Please design the larger gear of the first reduction in a crawler's gearbox, 300 a year. It meshes with a motor pinion of 18 teeth, module 0.8, 20 degrees, whose teeth are 8 mm wide. The shafts are 18.8 mm apart.

The gear sits on a steel shaft with a 7.02 mm ground seat, 8.7 mm long, that ends at a 10 mm shoulder, and it turns with that shaft. A bearing follows 9 mm from that shoulder. The motor runs at 5,300 rpm and, at the supply's current limit, gives at most 0.25 N·m in either direction. The gear runs in semi-fluid grease in a round chamber 26.5 mm in diameter. Frequent reversals are normal.

Centres of 18.8 mm at module 0.8 call for 47 teeth in all, so this gear has 29 and a ratio of 1.61. Its tips reach 24.8 mm, 0.85 mm clear of the chamber all round.

The teeth match the pinion's 8 mm width. At 0.25 N·m the gear carries 0.40 N·m, which is 35 N at the teeth and only about 16 MPa of bending. Wear at motor speed matters more than strength, so I hob it from 16MnCr5 and case-harden it. The teeth are cut 0.06 mm thin, which gives the grease room.

The bore is a plain 7 mm, pressed on the 7.02 mm seat against the shoulder. Even a quarter of that fit's calculated grip would hold several newton-metres, so a key would only weaken a small gear. A plain disc without a hub leaves 1 mm before the bearing and can be hobbed several at a time on one arbor.

The part in CadQuery (millimetres):

```python
"""Counter gear, on the z axis. The shaft's shoulder is at z = 44, and the bearing lies beyond the gear, toward +z."""

from math import acos, cos, degrees, pi, radians, sin, tan
import cadquery as cq

B695 = (5, 13, 4)
SPUR_M = 0.8
COUNTER_Z = 29
BACKLASH = 0.06
FIRST_STAGE = (44, 52)


def polar(r, angle):
    return r * cos(radians(angle)), r * sin(radians(angle))


def gear_outline(workplane, module, teeth, backlash, angle=20):
    """Involute teeth, the first on +x."""
    pitch_r = module * teeth / 2
    base, root, tip = pitch_r * cos(radians(angle)), pitch_r - 1.25 * module, pitch_r + module

    def half(r):
        a, b = acos(min(1, base / r)), radians(angle)
        return degrees((pi * module / 2 - backlash) / (2 * pitch_r) + tan(b) - b - tan(a) + a)

    start, step = max(base, root + 0.1), 360 / teeth
    middle = (start + tip) / 2
    outline = workplane.moveTo(*polar(root, -half(start)))
    for k in range(teeth):
        a = k * step
        outline = (
            outline.lineTo(*polar(start, a - half(start)))
            .threePointArc(polar(middle, a - half(middle)), polar(tip, a - half(tip)))
            .threePointArc(polar(tip, a), polar(tip, a + half(tip)))
            .threePointArc(polar(middle, a + half(middle)), polar(start, a + half(start)))
            .lineTo(*polar(root, a + half(start)))
            .threePointArc(polar(root, a + step / 2), polar(root, a + step - half(start)))
        )
    return outline.close()


def spur_teeth(teeth, span):
    workplane = cq.Workplane("XY", origin=(0, 0, span[0]))
    return gear_outline(workplane, SPUR_M, teeth, BACKLASH).extrude(span[1] - span[0])


gear = spur_teeth(COUNTER_Z, FIRST_STAGE).faces(">Z").workplane(origin=(0, 0, 0)).hole(B695[0] + 2)

result = gear
```
